In an outrunner motor the magnets sit inside a ring that turns round the stator and closes their magnetic circuit. Heights are from the face on which the motor stands.

- Magnets: 14 pieces, 7.6 mm wide, 14 mm long and 1.6 mm thick, from 12.5 to 26.5 mm high. Their outer faces lie on a 45.96 mm circle, and the gap field is about 1.13 T.
- The bell cap enters the ring from above with a 45.96 mm spigot and seats it at 30 mm on a flange of 50 mm diameter.
- The motor's foot and sleeved leads reach up to 5.3 mm.
- Up to 13,000 rpm; outdoors in dry weather.
- Keep it light: it flies, and it spins up and down constantly.
- 8,000 a year.

The ring has to conduct flux, so it must be a soft magnetic steel. Mild steel does this at low cost.

The wall decides the mass. Half of each magnet's flux runs each way round, so a 2 mm wall over the ring's 18 mm length carries 1.13 x 3.8 x 14 / (2 x 18) = 1.67 T, about where the steel begins to saturate. With 1.5 mm it would be 2.2 T, well past that. Speed asks little: ring and magnets together load the wall with about 12 MPa at 13,000 rpm.

The ring is bored to 46 mm, which leaves 0.02 mm all round for adhesive on spigot and magnets, and is 50 mm outside, flush with the cap. It runs from 12 to 30 mm, so it covers the magnets fully and clears the leads. It is turned from tube, which wastes little steel. A 0.3 mm chamfer at the upper bore leads the spigot in, and paint on the outside and the lower face keeps rust off. The bore and the upper face are masked, since a coat of paint would fill the 0.02 mm; epoxy adhesive wiped over both protects them instead. Retaining compound would not do, as it stays wet in the open between the magnets.

The model, in build123d:

```python
"""Flux ring."""

from build123d import *

LEAD_IN = 0.3
BELL_D, RING_Z, RING_H = 50, 12, 18
RING_BORE = 46  # a wall of 2 carries the magnets' flux at about the steel's knee
CAP_Z = RING_Z + RING_H


def lathed(points):
    """The half section (r, z) of a round piece."""
    with BuildSketch(Plane.XZ) as section:
        with BuildLine():
            Polyline(*points, close=True)
        make_face()
    return section.sketch


inner, outer, c = RING_BORE / 2, BELL_D / 2, LEAD_IN
with BuildPart() as ring:
    revolve(lathed([(inner, RING_Z), (outer - c, RING_Z), (outer, RING_Z + c), (outer, CAP_Z - c), (outer - c, CAP_Z), (inner + c, CAP_Z), (inner, CAP_Z - c)]), Axis.Z)

result = ring.part
```
